Two jobs in a small indoor robot need the same kind of retaining disc under an M6 screw with a 10 mm lock washer. On each of two drive wheels it holds the hub on its shaft: the hub's bore is 20 mm, its keyway, 6 mm wide, reaches 12.8 mm from the centre, and the shaft ends 1 mm short of the hub's face. On each of two pivots it seats on the end of a 16 mm pin and keeps a swinging beam on, by a bush flange 24 mm across; side loads reach 500 N, and 200 discs are needed a year.

One plain disc can do both jobs if it spans the larger opening. At 28 mm across it reaches 1.2 mm past the keyway's floor, 0.85 mm past its corners, and 2 mm past the bush flange all round. It is turned from free-cutting steel bar, drilled 6.6 mm for the screw and zinc-plated.

On the wheel, the disc bridges the 20 mm bore while the screw pulls at its middle, so it bends. At 3 mm thick, a pull of 2 kN gives about 1.5 × 2,000/3² = 330 MPa. That is four times the side load, but well short of what an M6 screw can pull. The screw must therefore be set to a low torque, about 2.4 Nm, and the lock washer keeps it there.

On the pivot the disc rests on the pin's solid end, so it sees little bending. The outer edges have 0.3 mm chamfers.

The part in OpenSCAD (millimetres):

```openscad
// Hub washer.

$fn = 96;

hub_washer_d = 28;
hub_washer_t = 3;
clear_m6 = 6.6;
edge = 0.3;

// A body of revolution about z from (radius, z) corners.
module sleeve(bore, d, z0, z1, edge) {
    r0 = bore / 2;
    r1 = d / 2;
    rotate_extrude()
        polygon([
            [r0, z0], [r1 - edge, z0], [r1, z0 + edge],
            [r1, z1 - edge], [r1 - edge, z1], [r0, z1]
        ]);
}

sleeve(clear_m6, hub_washer_d, 0, hub_washer_t, edge);
```
